The spine is the upright of a robot's turning lift column. Datum: the turning axis on the turntable's top, x toward the arm, in mm.

- The lift rail, 15 wide and 780 long, lies upright on a true face at x -35, y 0.
- The turntable below and a plate 787 above it are screwed on at x -43 and -85, y ±63.
- The lift motor's mount sits on the rail's face, with threads at y -53 and -41, z 89.
- Covers are screwed on at the rear, x -93, y ±52, z 30, 380 and 730.
- The arm's screws are tightened from behind at y -22.5, z 36, 78 and 120.
- Cables pass 19 mm bushings at y 42, z 18 and 512. Their chain ends at z 448, and a tie mount holds them with one M3 screw at y 42, z 472; a 5 mm sensor sits at y 24, z 773.
- The arm's push tips it with 87 N m.
- The covers leave 146 in width.
- 150 a year.

The spine needs one true face for the rail, stiffness against a tipping arm, and room inside for cables and keys. A lipped channel gives all three. I extrude it in 6063-T6, 142 mm wide and 58 mm deep, because its section is the same over all 787 mm.

The web behind the rail is 6 mm thick and the sides and lips are 4 mm. The push of 87 N m, over the 53 mm between web and lips, is 1.6 kN. In the lips' 2 x 26 x 4 = 208 mm² that makes about 8 MPa.

An extruded face is not straight enough for a rail. I leave 0.5 mm on it and mill it in the same set-up that taps the rail's ten M3 holes.

Each corner carries a screw port, so both end plates need only M5 threads, 18 mm deep. The lips leave the back open over 90 mm and give the covers a seat. Through that opening and three 12 mm holes, a key reaches the arm's screws.

CAD program (build123d, mm):

```python
"""Spine."""

from build123d import *

X, Y, Z = Vector(1, 0, 0), Vector(0, 1, 0), Vector(0, 0, 1)
SIDES = (-1, 1)


def grid(w, h, x=0, y=0):
    return [(x + i * w / 2, y + j * h / 2) for i in SIDES for j in SIDES]


def on(way, level, points):
    """Places that face along an axis, at a level on it; points give the other two coordinates."""
    k = [abs(v) for v in way].index(1)
    return [Plane((*p[:k], level, *p[k:]), x_dir=Y if k == 0 else X, z_dir=way).location for p in points]


def at(*levels):
    """Each place of one list, within each place of the list before it."""
    places = [Pos()]
    for level in levels:
        places = [a * b for a in places for b in (level if isinstance(level, list) else [level])]
    return places


SHEET = 1.52
PLATE_T = 9.53
CLEAR = {2: 2.4, 2.5: 2.9, 3: 3.4, 4: 4.5, 5: 5.5, 6: 6.6, 8: 9}
SENSOR_D = 5
BUMPER_H = 8
BUSHING_D = 19
CHAIN_SCREWS = on(Z, 2, [(s * 3.5, 0) for s in SIDES])
BACK = -94.5
LIFT = 610
ARM_Z = 24
CARRIAGE_H = 145
CARRIAGE_T = 19
SPINE_H = ARM_Z + CARRIAGE_H + LIFT + BUMPER_H
RAIL_H = 10
RAIL_PITCH = 40
LIFT_RAIL_L = 780
BLOCK_H = 16
SPINE_X, SPINE_W, SPINE_WEB, SPINE_WALL, SPINE_STOCK = -CARRIAGE_T - BLOCK_H, 142, 6, 4, 0.5
SPINE_PORTS = grid(42, 126, (SPINE_X + BACK + SHEET) / 2)
BACK_SCREWS = on(-X, BACK - SHEET, [(s * 52, z) for s in SIDES for z in (30, 380, 730)])
MOUNT_EDGE = 25
MOUNT_SCREWS = on(-X, -MOUNT_EDGE, [(y, PLATE_T / 2) for y in (-3, 9)])
SCREW_X, SCREW_Y, EAR_Z = SPINE_X + MOUNT_EDGE, -50, 78
LIFT_MOTOR = Pos(SCREW_X, SCREW_Y, ARM_Z + EAR_Z - BUMPER_H - PLATE_T)
LIFT_RAIL = Plane((SPINE_X, 0, SPINE_H / 2), x_dir=Z, z_dir=X).location
LIFT_SENSOR = on(X, SPINE_X, [(24, SPINE_H - 14)])[0]
LOOM_Y, LOOM_ZS, BRACKET_Z = 42, (18, 512), 119
LOOP_Z = ARM_Z + BRACKET_Z + LIFT / 2
SPINE_CHAIN = Plane((SPINE_X, LOOM_Y, LOOP_Z), x_dir=-Z, z_dir=X).location
SPINE_BUSHINGS = on(X, SPINE_X, [(LOOM_Y, z) for z in LOOM_ZS])
SPINE_TIES = on(X, SPINE_X, [(LOOM_Y, LOOP_Z + 24)])
BEAM_Y = -PLATE_T / 2 - 13
BEAM_SCREWS = on(-X, -CARRIAGE_T, [(BEAM_Y - PLATE_T / 2, z) for z in (12, 54, 96)])


def drill(places, d, depth=None):
    with Locations(*at(places)):
        Hole(d / 2, depth)


def rail_holes(length, z=0):
    return on(Z, z, [((k - length // RAIL_PITCH / 2) * RAIL_PITCH, 0) for k in range(length // RAIL_PITCH + 1)])


def rail_screws(length):
    """From each end, every second hole takes a screw."""
    holes = rail_holes(length, RAIL_H - 4.5)
    return [hole for k, hole in enumerate(holes) if min(k, len(holes) - 1 - k) % 2 == 0]


def spine_section():
    """A lipped channel with a screw port in each corner; the rail's face is milled."""
    rear = BACK + SHEET
    with BuildSketch() as section:
        with Locations((rear, 0)):
            RectangleRounded(SPINE_X + SPINE_STOCK - rear, SPINE_W, 1, align=(Align.MIN, Align.CENTER))
            Rectangle(4 * SPINE_WALL, 90, mode=Mode.SUBTRACT)
        with Locations((rear + SPINE_WALL, 0)):
            Rectangle(SPINE_X - SPINE_WEB - SPINE_WALL - rear, SPINE_W - 2 * SPINE_WALL, align=(Align.MIN, Align.CENTER), mode=Mode.SUBTRACT)
        with Locations(*SPINE_PORTS):
            RectangleRounded(11, 11, 3)
            Circle(2.1, mode=Mode.SUBTRACT)
    return section.face()


with BuildPart() as spine:
    extrude(spine_section(), SPINE_H, dir=Z)
    split(bisect_by=Plane.YZ.offset(SPINE_X), keep=Keep.BOTTOM)
    drill(on(-Z, 0, SPINE_PORTS) + on(Z, SPINE_H, SPINE_PORTS), 5, 18)
    drill(at(LIFT_RAIL, rail_screws(LIFT_RAIL_L)), 3)
    drill(BACK_SCREWS, 3, 10)
    drill(LIFT_SENSOR, SENSOR_D)
    drill(SPINE_BUSHINGS, BUSHING_D, SPINE_WEB)
    drill(SPINE_TIES + at(SPINE_CHAIN, CHAIN_SCREWS), 3, 2 * SPINE_WEB)
    drill(at(LIFT_MOTOR, MOUNT_SCREWS), CLEAR[4], SPINE_WEB)
    drill(at(Pos(0, 0, ARM_Z), BEAM_SCREWS), 12)  # a key reaches the arm's screws from behind

result = spine.part
```
